A gear drive sits on a sliding plate, which is pushed sideways until its pinion meshes with a rack and is then clamped. This part holds the screw that does the pushing.

- The sliding plate is 20 thick and lies on the floor of a milled pocket; the push must meet its edge.
- The plate has to draw back 10 mm to free the pinion.
- Between the plate's edge, when in mesh, and the pocket's end wall there are 66 mm; the pocket is 222 wide.
- The pocket's floor is 20 mm of steel and may be drilled and tapped.
- If the plate's clamps were loose in an emergency stop, the teeth would push back with 4.9 kN.
- The setting must not creep. Needed: 40 a year.

A small block screwed to the pocket's floor, with an M10 jack screw through it and a lock nut behind, is all this takes. The lock nut keeps the setting.

The thread lies 12.5 above the floor, so the screw's tip meets the 20 mm edge fully, and the hexagons of screw and nut turn clear of the floor. The block is 25 high, with the thread at half its height.

It is 20 thick, which gives the M10 two diameters of thread. Set 10 from the plate's edge, it leaves 36 behind it for the nut and the screw's head.

Two M8 screws go down through 9 mm holes, 26 either side of the jack screw, in a block 80 long. By friction they hold about 2 × 24 × 0.15 = 7 kN against the 4.9.

Bright flat bar in S235 already has the right faces, so it is only sawn, drilled, tapped and blackened.

The model, in build123d:

```python
"""Adjusting block."""

from build123d import *

CLEAR = {5: 5.5, 6: 6.6, 8: 9, 10: 11, 12: 13.5, 16: 17.5, 20: 22}  # ISO 273 clearance holes
ADJUSTER_W, ADJUSTER_L, ADJUSTER_H, ADJUSTER_SCREW_YS = 20, 80, 25, (-26, 26)
UP = (Align.CENTER, Align.CENTER, Align.MIN)


def pin_along_x(d, x0, x1, y=0, z=0):
    return Solid.make_cylinder(d / 2, abs(x1 - x0), Plane((min(x0, x1), y, z), z_dir=(1, 0, 0)))


with BuildPart() as block:
    Box(ADJUSTER_W, ADJUSTER_L, ADJUSTER_H, align=UP)
    with Locations(*[(0, y) for y in ADJUSTER_SCREW_YS]):
        Hole(CLEAR[8] / 2)
    add(pin_along_x(10, -ADJUSTER_W, ADJUSTER_W, 0, ADJUSTER_H / 2), mode=Mode.SUBTRACT)

result = block.part
```
